- What it does: a passive arm under a gripper finger. With others it guides the finger parallel.
- Datum: the root axis and the arm's outer (lower) face; sizes in mm.
- Root: a 5.04 square shaft end, its corners rounded to a radius of 1, that must turn with the arm. Its shoulder is 8.8 above the outer face, where a washer, 8.2 in bore and 12 across, runs against the arm. An M3 screw with a 6.9 flange, 1.65 high, comes from below and shouldn't stand out.
- Finger pin: 60 from the root, 5.14 in diameter and tight in the arm. Its head is 7.0 across and 4 high, and may stand out by 2.
- Finger: its underside is 5.4 above the outer face.
- Neighbouring arm: comes no nearer than 12 to the centreline.
- Load: up to 95 N lengthwise, push or pull, from a knock at the fingertip.
- Swings 47 degrees, indoors. 200 a year.

Both ends need a recess in the outer face, one for the screw head and one for half the pin's head. A pocket 7.4 mm wide and 2 mm deep serves for each. The arm is 10.6 mm wide, which leaves 1.6 mm beside the pocket, and 5 mm thick, which leaves the finger 0.4 mm.

The weakest section is at the pin, with about 22 mm² left beside eye and pocket. Ninety-five newtons make 4.3 MPa there, easy for PETG.

At the root a hub rises to the shaft's shoulder, so the square seat is 6.8 mm long and the arm can't rock on it. The seat is broached, and the 5.1 mm eye is then reamed from it.

I print the arm on its outer face, with the layers along its length. The pockets then face the bed, and two single-layer steps let the printer bridge each one around its hole.

The part in build123d (millimetres):

```python
"""Lower outer link."""

from build123d import *

HEAD_POCKET_D = 7.4
LEAD_IN = 0.4
EDGE_BREAK = 0.5
LINK_L, LINK_T, LINK_W = 60.0, 5.0, 10.6
LOWER_EYE_D = 5.1
MODULE = 1.5
TEETH = 22
GEAR_W = 8.0
PITCH_R = MODULE * TEETH / 2
TIP_R = PITCH_R + MODULE
FINGER_DEPTH = 36.0
POCKET_DEPTH, BRIDGE_STEP = 2.0, 0.2
BOSS_H = 16.0
HUB_D = 10.0
WASHER_T = 1.0
WASHER_PLAY = 0.2
SEAT_AF = 5.0
SQUARE_R = 1.0
HUB_H = (FINGER_DEPTH - BOSS_H) / 2 - WASHER_T - WASHER_PLAY
ON_FLOOR = (Align.CENTER, Align.CENTER, Align.MIN)


def rims(part, diameter, *heights):
    """The circular edges of that diameter at those heights."""
    circles = part.edges().filter_by(GeomType.CIRCLE)
    return [e for e in circles if e.is_closed and abs(2 * e.radius - diameter) < 1e-4 and any(abs(e.arc_center.Z - z) < 1e-4 for z in heights)]


def square_outline(across):
    with BuildSketch(mode=Mode.PRIVATE) as outline:
        RectangleRounded(across, across, SQUARE_R)
    return outline.sketch


def bridged_pocket(diameter, depth, hole):
    """A round pocket in the face that lies on the bed. Two steps of one layer each let the printer bridge it round the hole."""
    with BuildPart(mode=Mode.PRIVATE) as pocket:
        Cylinder(diameter / 2, depth + BRIDGE_STEP, align=ON_FLOOR)
        with Locations(*[(0, side * (hole + diameter) / 2, depth) for side in (1, -1)]):
            Box(diameter, diameter, BRIDGE_STEP, align=ON_FLOOR, mode=Mode.SUBTRACT)
        with Locations((0, 0, depth)):
            Box(hole, hole, 2 * BRIDGE_STEP, align=ON_FLOOR)
    return pocket.part


def outer_link_outline():
    with BuildSketch(mode=Mode.PRIVATE) as outline:
        SlotCenterPoint((0, -LINK_L / 2), (0, 0), LINK_W)
    return outline.sketch


outline = outer_link_outline()
eye = LOWER_EYE_D
sector = None

with BuildPart() as link:
    extrude(outline, LINK_T, dir=(0, 0, 1))
    chamfer(link.faces().filter_by(Axis.Z).edges(), EDGE_BREAK)
    if sector:
        extrude(sector, GEAR_W, dir=(0, 0, 1))
        arcs = link.edges().filter_by(GeomType.CIRCLE)
        chamfer([e for e in arcs if abs(e.radius - TIP_R) < 1e-4 and abs(e.arc_center.Z - GEAR_W / 2) > GEAR_W / 2 - 1e-4], EDGE_BREAK)
    Cylinder(HUB_D / 2, HUB_H, align=ON_FLOOR)
    add(bridged_pocket(HEAD_POCKET_D, POCKET_DEPTH, SEAT_AF), mode=Mode.SUBTRACT)
    extrude(square_outline(SEAT_AF), HUB_H, dir=(0, 0, 1), mode=Mode.SUBTRACT)
    with Locations((0, -LINK_L)):
        Hole(eye / 2)
        if eye == LOWER_EYE_D:
            add(bridged_pocket(HEAD_POCKET_D, POCKET_DEPTH, eye + BRIDGE_STEP / 2), mode=Mode.SUBTRACT)
    chamfer(rims(link, eye, 0, LINK_T) + link.faces().sort_by(Axis.Z)[-1].inner_wires()[0].edges(), LEAD_IN)

result = link.part
```
